The bottom half of a children's talking cube. It carries everything above. 30,000 a year, indoors. Datum: table, under the cube's middle; front is -y. Sizes in mm.

- Upper shell: meets it at z 30, 64 square, corner radius 12. The stub of its gate, 4 wide, is on its rear rim at x -17.
- Inner frame: stands on it at (±22.6, ±21, 26), held by 2.2 x 8 screws from below.
- Feet: 9.2 discs at (±21, ±21), 1.9 high below the floor. Their stems fill the screw holes, with barbs that need a ledge at z 18.6.
- Main board: underside at z 10.6; 1.7 x 6 screws at (18, -0.5), (-12, -24), (±15, 12), (0, 25).
- Ports in the right wall at z 13.7: 6 jack at y -9.5, USB-C at y 5.5.
- Speaker: 28 across, facing down at (0, -5).
- Two 8 keys at (±7, 19.5), seated at z 6.
- Mouth bezel: 44 x 6.4, centred on the front seam.
- Load: 50 N from the frame; falls of 0.85 m.

Everything lands on this piece, so the load should go straight down. Four screw wells rise from the floor to z 26, and the frame stands on their tips. 50 N shared by four is 12.5 N each. Ribs tie each well to the two walls beside it. As drawn, the wells and these ribs meet the floor in sharp corners, where a fall can start a crack; only the main board's bosses are rounded. The feet of wells and ribs must get the same 0.5 round.

The wells do a second job: slots in their upper walls leave ledges at z 18.6 for the feet's barbs. The slots open upward, so the mould forms them without a slide.

I choose ABS, injection moulded and parted at the seam. The floor is 2 mm thick and the sides 2.1 mm, because they also carry a lip 1 mm thick and 2.2 mm high that locates the upper shell. One slide forms both port windows, which flare outward for plugs.

Under the speaker are 37 holes of 2 mm, 116 mm² in all, inside a ring that centres it. Collars raise the key seats to z 6. The bezel's notch is open at the seam and needs no slide.

CAD program (FreeCAD, mm):

```python
"""Lower shell."""

import math

import FreeCAD as App
import Part
from FreeCAD import Vector

WIDTH = 64  # at the seam
CORNER = 12
EDGE = 7.5
BOTTOM = 1.9
SEAM = 30
DRAFT = 1
WALL = 2
LOWER_WALL = 2.1  # the sides of the lower shell, which carry the lip
RIB = 1.2
RIB_DRAFT = 0.5
SHUT_OFF = 3  # lean of the faces on which the halves of a mould slide shut
ROOT = 0.5  # round at the foot of the main board's bosses
GATE_ROOM = 0.4  # more room where the stub of a gate faces another piece
GATE_W = 4  # of the upper shell's gate
GATE_X = -17  # it lies at one end of the rear wall, so that the flows meet beside the eye holes in the upper shell's front
LIP_H = 2.2
LIP_T = 1
FLOOR = BOTTOM + WALL
MOUTH_W = 44
MOUTH_H = 6.4
MOUTH_PROUD = 0.3
MOUTH_PLAY = 0.1
BEZEL_DEPTH = 3.7
BEZEL_BACK = -WIDTH / 2 - MOUTH_PROUD + BEZEL_DEPTH
PORT_Z = 13.7
JACK_Y = -9.5
JACK_NOSE = 6
USB_Y = 5.5
USB_WINDOW = (9.4, 3.6)
USB_FLARE = (11, 4.4)
FOOT_AT = 21
FOOT_D = 9.2
FOOT_H = BOTTOM + 0.6  # 0.6 lies in the shell
BARB_Z = 18.6  # the ledge in the screw well on which the barbs lock
BARB_W = 3
BARB_TURN = 45  # degrees, clear of the ribs on the screw wells
BOARD_T = 1.2
PILOT = 1.35
BOSS_D = 3.6
CASE_SCREW_D = 2.2
CASE_SCREW_X = 22.6  # beside the path of the card that goes in at the mouth
WELL_BORE = 4.7
WELL_D = 7.4
WELL_TOP = 26
WELL_ROOF = 1.6
WELL_SEAT = WELL_TOP - WELL_ROOF
MAIN_SCREWS = ((18, -0.5), (-12, -24), (-15, 12), (15, 12), (0, 25))  # each volume key lies between two of them
MAIN_TOP = 11.8
MAIN_Z = MAIN_TOP - BOARD_T
SPEAKER_D = 28
SPEAKER_Y = -5
GRILLE_HOLE = 2
GRILLE_PITCH = 3.2
KEY_X = 7
KEY_Y = 19.5
KEY_D = 8
KEY_SEAT = 6
QUARTERS = ((1, 1), (-1, 1), (-1, -1), (1, -1))
CASE_SCREWS = [(sx * CASE_SCREW_X, sy * FOOT_AT) for sx, sy in QUARTERS]
KEYS = [(-KEY_X, KEY_Y), (KEY_X, KEY_Y)]
FACE_DOWN = App.Rotation(Vector(0, 1, 0), 180)
ON_YZ = App.Rotation(Vector(1, 1, 1), 120)  # x to y, y to z, z to x


def lean(height, angle=RIB_DRAFT):
    return height * math.tan(math.radians(angle))


def half_width(z):
    """From the middle to the outside of a flat wall at height z."""
    return WIDTH / 2 - lean(abs(z - SEAM), DRAFT)


def well_radius(z):
    """Of the bore of a screw well at height z. It narrows faster above the ledge for the barbs, where its wall is slotted."""
    return WELL_BORE / 2 + lean(WELL_SEAT - max(z, BARB_Z), SHUT_OFF) + lean(max(BARB_Z - z, 0))


def outline(width, depth, radius=0, z=0):
    """A rectangle about the z axis, with round corners if it has a radius."""
    x, y = width / 2 - radius, depth / 2 - radius
    corners = [Vector(sx * x, sy * y, z) for sx, sy in QUARTERS]
    if radius == 0:
        return Part.makePolygon(corners + corners[:1])
    arcs = [
        Part.makeCircle(radius, corner, Vector(0, 0, 1), 90 * i, 90 * i + 90)
        for i, corner in enumerate(corners)
    ]
    edges = []
    for arc, following in zip(arcs, arcs[1:] + arcs[:1]):
        edges.append(arc)
        edges.append(Part.makeLine(arc.Vertexes[-1].Point, following.Vertexes[0].Point))
    return Part.Wire(edges)


def tapered(width, depth, height, angle, radius=0, z=0):
    """A block that starts at height z and narrows toward its end; a negative height runs down."""
    inset = lean(abs(height), angle)
    end_radius = radius - inset if radius else 0
    start = outline(width, depth, radius, z)
    end = outline(width - 2 * inset, depth - 2 * inset, end_radius, z + height)
    return Part.makeLoft([start, end], True, True)


def skin(end, inset=0):
    """The solid form of a shell from the seam to its closed end, less an inset all round."""
    width = WIDTH - 2 * inset
    form = tapered(width, width, end + inset - SEAM, DRAFT, CORNER - inset, SEAM)
    rim = [e for e in form.Edges if e.BoundBox.ZMax < end + inset + 0.1]
    return form.makeFillet(EDGE - inset, rim)


def pilot_hole(d, depth):
    """A cored hole for a thread-forming screw, with draft and a lead-in; it runs up from z = 0."""
    profile = Part.makePolygon([
        Vector(0, 0, 0),
        Vector(d / 2 + 0.3, 0, 0),
        Vector(d / 2, 0, 0.3),
        Vector(d / 2 - lean(depth), 0, depth),
        Vector(0, 0, depth),
        Vector(0, 0, 0),
    ])
    return Part.Face(profile).revolve(Vector(0, 0, 0), Vector(0, 0, 1), 360)


def mouth_notch():
    """The seat of the bezel, half in each shell."""
    r = MOUTH_H / 2 + MOUTH_PLAY
    x = MOUTH_W / 2 + MOUTH_PLAY - r
    y = BEZEL_BACK
    low, high = SEAM - r, SEAM + r
    slot = Part.Wire([
        Part.LineSegment(Vector(-x, y, low), Vector(x, y, low)).toShape(),
        Part.Arc(Vector(x, y, low), Vector(x + r, y, SEAM), Vector(x, y, high)).toShape(),
        Part.LineSegment(Vector(x, y, high), Vector(-x, y, high)).toShape(),
        Part.Arc(Vector(-x, y, high), Vector(-x - r, y, SEAM), Vector(-x, y, low)).toShape(),
    ])
    return Part.Face(slot).extrude(Vector(0, -BEZEL_DEPTH - 1, 0))


def rim_relief():
    """A recess in the rim of the lower shell, outside its lip, which takes the stub of the upper shell's gate."""
    relief = tapered(GATE_W + 1, WALL, -GATE_ROOM, SHUT_OFF)
    return relief.translated(Vector(GATE_X, WIDTH / 2 - LOWER_WALL + LIP_T + WALL / 2, SEAM))


def port_holes():
    """Jack and USB windows in the right wall, flared toward the outside."""
    inside, outside = half_width(PORT_Z) - WALL - 0.3, half_width(PORT_Z) + 0.1

    def window(size, x):
        wire = outline(*size, 1.4)
        wire.Placement = App.Placement(Vector(x, USB_Y, PORT_Z), ON_YZ)
        return wire

    along = Vector(1, 0, 0)
    jack = Part.makeCylinder(JACK_NOSE / 2 + 0.2, outside - inside, Vector(inside, JACK_Y, PORT_Z), along)
    usb = Part.Face(window(USB_WINDOW, inside)).extrude(Vector(outside - inside, 0, 0))
    usb_flare = Part.makeLoft([window(USB_WINDOW, outside - 0.6), window(USB_FLARE, outside)], True)
    jack_flare = Part.makeCone(
        JACK_NOSE / 2 + 0.2, JACK_NOSE / 2 + 0.35, 0.3, Vector(outside - 0.3, JACK_Y, PORT_Z), along
    )
    return jack.multiFuse([usb, usb_flare, jack_flare]).removeSplitter()


def floor_openings():
    """Screw wells, foot seats, key holes and the speaker's grille."""
    openings = []
    for x, y in CASE_SCREWS:
        for foot, top in ((BOTTOM, BARB_Z), (BARB_Z, WELL_SEAT)):
            openings.append(Part.makeCone(well_radius(foot), well_radius(top), top - foot, Vector(x, y, foot)))
        openings.append(Part.makeCylinder(CASE_SCREW_D / 2 + 0.15, WELL_TOP - BOTTOM, Vector(x, y, BOTTOM)))
    for sx, sy in QUARTERS:
        openings.append(
            Part.makeCylinder(FOOT_D / 2 + 0.1, FOOT_H - BOTTOM, Vector(sx * FOOT_AT, sy * FOOT_AT, BOTTOM))
        )
    for x, y in KEYS:
        openings.append(Part.makeCone(KEY_D / 2 + 0.3, KEY_D / 2 + 0.2, KEY_SEAT - BOTTOM, Vector(x, y, BOTTOM)))
    openings.append(Part.makeCylinder(GRILLE_HOLE / 2, WALL, Vector(0, SPEAKER_Y, BOTTOM)))
    for ring in (1, 2, 3):
        for i in range(6 * ring):
            angle = 2 * math.pi * i / (6 * ring)
            x = ring * GRILLE_PITCH * math.cos(angle)
            y = SPEAKER_Y + ring * GRILLE_PITCH * math.sin(angle)
            openings.append(Part.makeCylinder(GRILLE_HOLE / 2, WALL, Vector(x, y, BOTTOM)))
    return openings[0].multiFuse(openings[1:]).removeSplitter()


def barb_slots():
    """Two short slots in the top of a screw well; the barbs of its foot lock on their ledges."""
    height = WELL_TOP + 1 - BARB_Z
    slots = tapered(WELL_D + 1.8, BARB_W + 0.3 + 2 * lean(height), -height, RIB_DRAFT, z=WELL_TOP + 1)
    slots = slots.rotated(Vector(0, 0, 0), Vector(0, 0, 1), BARB_TURN)
    return slots.cut(Part.makeCylinder(WELL_BORE / 2, 2 * WELL_ROOF, Vector(0, 0, WELL_SEAT)))


def make_lower_shell():
    root = FLOOR - 0.6
    # Ribs from each screw well to the two walls beside it
    ribs = []
    rib_h = WELL_TOP - 3 - root
    for sx, sy in QUARTERS:
        rib = tapered(6, RIB + 0.1, rib_h, RIB_DRAFT)
        ribs.append(rib.translated(Vector(sx * (CASE_SCREW_X + 5.5), sy * FOOT_AT, root)))
        rib = tapered(RIB + 0.1, 8, rib_h, RIB_DRAFT)
        ribs.append(rib.translated(Vector(sx * CASE_SCREW_X, sy * (FOOT_AT + 6.5), root)))
    ties = Part.makeCompound(ribs).common(skin(BOTTOM, WALL / 2))

    shell = skin(BOTTOM)
    # Lip
    lip = LOWER_WALL - LIP_T
    lip_w = WIDTH - 2 * lip
    shell = shell.fuse(tapered(lip_w, lip_w, LIP_H, DRAFT, CORNER - lip, SEAM)).removeSplitter()
    shell = shell.makeChamfer(0.15, 0.3, [e for e in shell.Edges if e.BoundBox.ZMin > SEAM + LIP_H - 0.1])
    shell = shell.cut(
        Part.makeBox(MOUTH_W + 2, 4 * WALL, LIP_H, Vector(-MOUTH_W / 2 - 1, -WIDTH / 2 - 2 * WALL, SEAM))
    )
    # Hollow
    shell = shell.cut(skin(FLOOR - LOWER_WALL, LOWER_WALL))
    hollow_w = WIDTH - 2 * LOWER_WALL
    hollow = Part.Face(outline(hollow_w, hollow_w, CORNER - LOWER_WALL, SEAM))
    shell = shell.cut(hollow.extrude(Vector(0, 0, LIP_H))).removeSplitter()
    # Screw wells, board bosses and key collars
    wells = [
        Part.makeCone(WELL_D / 2 + lean(WELL_TOP - root), WELL_D / 2, WELL_TOP - root, Vector(x, y, root))
        for x, y in CASE_SCREWS
    ]
    shell = shell.fuse(wells).removeSplitter()
    shell = shell.fuse(ties).removeSplitter()
    bosses = [
        Part.makeCone(BOSS_D / 2 + lean(MAIN_Z - root, DRAFT), BOSS_D / 2, MAIN_Z - root, Vector(x, y, root))
        for x, y in MAIN_SCREWS
    ]
    shell = shell.fuse(bosses).removeSplitter()
    feet = [
        e
        for e in shell.Edges
        if e.BoundBox.ZMin > root + 0.1
        and e.BoundBox.ZMax < MAIN_Z - 1
        and any(math.hypot(e.CenterOfMass.x - x, e.CenterOfMass.y - y) < BOSS_D / 2 + 0.5 for x, y in MAIN_SCREWS)
    ]
    shell = shell.makeFillet(ROOT, feet)
    pilot = pilot_hole(PILOT, MAIN_Z - FLOOR)
    shell = shell.cut([
        pilot.transformed(App.Placement(Vector(x, y, MAIN_Z), FACE_DOWN).toMatrix()) for x, y in MAIN_SCREWS
    ])
    collars = [Part.makeCylinder(KEY_D / 2 + 0.3 + RIB, KEY_SEAT - root, Vector(x, y, root)) for x, y in KEYS]
    shell = shell.fuse(collars).removeSplitter()
    # Ring seat for the speaker
    seat_r = SPEAKER_D / 2 + 0.15
    seat = Part.makeCylinder(seat_r + RIB, 2.6, Vector(0, SPEAKER_Y, FLOOR))
    seat = seat.cut(Part.makeCylinder(seat_r, 2.6, Vector(0, SPEAKER_Y, FLOOR)))
    seat = seat.cut(Part.makeCone(seat_r, seat_r + 0.4, 0.4, Vector(0, SPEAKER_Y, FLOOR + 2.6 - 0.4)))
    shell = shell.fuse(seat).removeSplitter()
    shell = shell.cut(floor_openings())
    slots = barb_slots()
    shell = shell.cut([slots.translated(Vector(x, y, 0)) for x, y in CASE_SCREWS])
    shell = shell.cut(rim_relief())
    shell = shell.cut(mouth_notch())
    shell = shell.cut(port_holes())
    return shell.removeSplitter()


result = make_lower_shell()
Part.show(result)
```
